Please design the piece that keeps a drive wheel's fixed axle in its block. The robot has two driven wheels, and we build 4,000 robots a year.

Take the axle's centreline as datum. The axle is 17 mm across with two flats 14 mm apart, and lies in a slot that opens downward in an aluminium block 42 mm long and 48 mm wide. The lower flat is 7 mm below the centreline and the block's underside 6.5 mm, so the axle stands 0.5 mm proud. The block has four M6 threads, 10 mm either side of its middle along the axle and 16 mm either side across it.

The motor twists the axle with up to 15 N m, in both directions, and the flats must resist that. Nothing, screw heads included, may hang more than 28 mm below the centreline. The place is splashed with water and detergent.

A flat plate across the slot is enough, because the axle's own flat gives it something to press on. I cut it by laser from 8 mm stainless 304, then tumble and passivate it against the splashes.

It measures 42 × 52 mm, as long as the block, with 6.6 mm holes for the four M6 screws. The plate touches the axle and leaves 0.5 mm to the block, so the screws clamp the axle without play.

The flat is 9.6 mm wide, so 15 N m presses on its edge with about 1560 N. Between screws 32 mm apart that bends the plate with 11.3 N m, and 11 300 / (42 · 8² / 6) = 25 MPa, about an eighth of yield. That is the twist alone, without the screws' own pull.

The gap must stay open, so the screws need a set torque: overtightening would bend the plate. Their pull sets its thickness. They pull 11.2 mm outside the flat's edge, so a 4 mm plate would yield (210 MPa) when the two on one side pull with 210 · (42 · 4² / 6) / 11.2 = 2100 N. That is 1050 N each, or about 0.2 · 6 · 1050 = 1300 N mm: 1.3 N m, where an M6 screw usually gets about 7. So slight a torque can't be relied on to hold a wheel.

So the plate is 8 mm thick. Its screws are M6 × 20, which puts 11.5 mm of each in the block, and are set to 3 N m with threadlocker. Each then pulls with about 2500 N, which bends the plate with 5000 · 11.2 / (42 · 8² / 6) = 125 MPa, or at most 150 MPa with the twist's 25. Together they press the axle with 10 000 N, well over the 1560 N of the twist.

With 6 mm heads the plate reaches 21 mm below the centreline.

The model, in build123d:

```python
"""Axle cap. x runs along the axle; z = 0 is the upper face, which touches the axle's flat 7 mm below its centreline."""

import math
from build123d import *

CAP_T = 8  # the screws' own pull would bend a 4 mm plate; set them to 3 N m
BLOCK_W = 42
CAP_SCREWS = [(x, y) for x in (-10, 10) for y in (-16, 16)]
PLANES = {"x": Plane.YZ, "y": Plane.XZ, "z": Plane.XY}


def polyline(points, closed=True):
    """Lines through (u, v) points; a third number rounds that corner."""
    at, corners = [Vector(p[0], p[1]) for p in points], []
    for k, p in enumerate(points):
        if len(p) < 3 or not p[2]:
            corners.append([at[k]])
            continue
        a, b = (at[k - 1] - at[k]).normalized(), (at[(k + 1) % len(at)] - at[k]).normalized()
        half = math.radians(a.get_angle(b)) / 2
        reach = p[2] / math.tan(half)
        corners.append([at[k] + a * reach, at[k] + (a + b).normalized() * (p[2] / math.sin(half) - p[2]), at[k] + b * reach])
    edges = []
    for k, corner in enumerate(corners):
        if len(corner) == 3:
            edges.append(Edge.make_three_point_arc(*corner))
        if (closed or k < len(at) - 1) and (corners[(k + 1) % len(at)][0] - corner[-1]).length > 1e-6:
            edges.append(Edge.make_line(corner[-1], corners[(k + 1) % len(at)][0]))
    return edges


def outline(points):
    return Face(Wire(polyline(points)))


def span(u0, u1, v0, v1, r=0):
    return outline([(u0, v0, r), (u1, v0, r), (u1, v1, r), (u0, v1, r)])


def oblong(size, r=0, at=(0, 0), grow=0):
    w, h = size[0] / 2 + grow, size[1] / 2 + grow
    return span(at[0] - w, at[0] + w, at[1] - h, at[1] + h, min(r + grow, w, h) if r else 0)


def disc(d, at=(0, 0)):
    return Face(Wire(Edge.make_circle(d / 2, Plane((*at, 0)))))


def prism(on, face, a, b):
    """A sketch extruded from a to b along an axis or a plane's normal."""
    plane, (a, b) = PLANES.get(on) if isinstance(on, str) else on, (-a, -b) if on == "y" else (a, b)
    return plane * Solid.extrude(face.moved(Pos(0, 0, a)), (0, 0, b - a))


def pad(on, face, a, b):
    add(prism(on, face, a, b))


def holes(on, spots, d, a, b):
    add([prism(on, disc(d, at), a, b) for at in spots], mode=Mode.SUBTRACT)


with BuildPart() as cap:
    pad("z", oblong((BLOCK_W, 52), 4), -CAP_T, 0)
    holes("z", CAP_SCREWS, 6.6, -CAP_T - 1, 1)

result = cap.part
```
